- Foot of a microscope's removable head, which also carries the monitor. It locates the head on the arm, lets it turn, and is clamped there.
- Datum: the arm's flat top, z = 0, on the optical axis.
- Arm: socket of 46 diameter, 6 deep. Three cone-pointed screws enter level at z = -3.5, at 0, 145 and 215 degrees; only the first is worked by hand.
- Head housing: 66 across, foot at z = 3.5, M3 threads on a 27.5 radius at 90, 195 and 345 degrees.
- Relay lens: 15 diameter, lower rim at z = -3, with 13 clear for the light.
- A bought M4 x 9 ball plunger screws in 16 behind the axis (at 90 degrees) and points up.
- Load: 5 N on the monitor's keys, 165 up.
- Volume: 2,000 a year.

A 5 N press 165 mm up tries to tip the head with 0.83 Nm, so the clamp must pull down as well as centre. I give the plate a 45 degree dovetail, 44 mm across at the bottom and 38 mm at the top. The level screw points press on this slope and draw the plate down onto the arm.

It rests there on a ring 48 mm across. Outside the ring the flange steps up 0.7 mm, so it does not rock on the arm's outer edge and the heads of the housing's screws stay clear. Those three M3 screws are countersunk from below. The flange matches the housing's 66 mm.

All the locating faces are round about one axis, so the plate is turned from 6061-T6 aluminium, then drilled in a jig and painted on its rim only. All other faces and the holes are masked: a coat of 0.05 mm would already fill the gap around the lens. The relay lens drops into a 15.1 mm bore and rests on a ledge around the 13 mm light hole. The plunger's hole is tapped through the full 9 mm height.

CAD program (CadQuery, mm):

```python
"""Head plate. The arm's flat top, z = 0 in the brief, is at z = 289 here."""

from math import cos, radians, sin
import cadquery as cq

ARM_TOP = 289
NOSE_D = 66
SEAT_D = 46
SEAT_Z = 283
HEAD_Z = 292.5
HEAD_SCREW_R = 27.5
HEAD_SCREWS = (90, 195, 345)
DETENT_Y = 16
EDGE = 0.3


def ring(radius, angles):
    return [(radius * cos(radians(a)), radius * sin(radians(a))) for a in angles]


HEAD_SPOTS = ring(HEAD_SCREW_R, HEAD_SCREWS)

# Half section (radius, z), with the rim's outer corners chamfered
profile = [
    (13 / 2, SEAT_Z + 0.5),
    (44 / 2, SEAT_Z + 0.5),
    (44 / 2, SEAT_Z + 1),
    (38 / 2, SEAT_Z + 4),
    (38 / 2, ARM_TOP),
    (SEAT_D / 2 + 1, ARM_TOP),
    (SEAT_D / 2 + 1, ARM_TOP + 0.7),
    (NOSE_D / 2 - EDGE, ARM_TOP + 0.7),
    (NOSE_D / 2, ARM_TOP + 0.7 + EDGE),
    (NOSE_D / 2, HEAD_Z - EDGE),
    (NOSE_D / 2 - EDGE, HEAD_Z),
    (15.1 / 2, HEAD_Z),
    (15.1 / 2, SEAT_Z + 3),
    (13 / 2, SEAT_Z + 3),
]

part = cq.Workplane("XZ").polyline(profile).close().revolve(360, (0, 0, 0), (0, 1, 0))

# Screw holes, countersunk from the underside; y runs backwards on this plane
underside = cq.Plane(origin=(0, 0, ARM_TOP + 0.7), xDir=(1, 0, 0), normal=(0, 0, -1))
part = (
    part.copyWorkplane(cq.Workplane(underside))
    .pushPoints([(x, -y) for x, y in HEAD_SPOTS])
    .cskHole(3.4, 2 * 3.4, 90, depth=3)
)

# Detent hole
part = (
    part.copyWorkplane(cq.Workplane("XY", origin=(0, 0, HEAD_Z)))
    .pushPoints([(0, DETENT_Y)])
    .hole(4, 10)
)

result = part
```
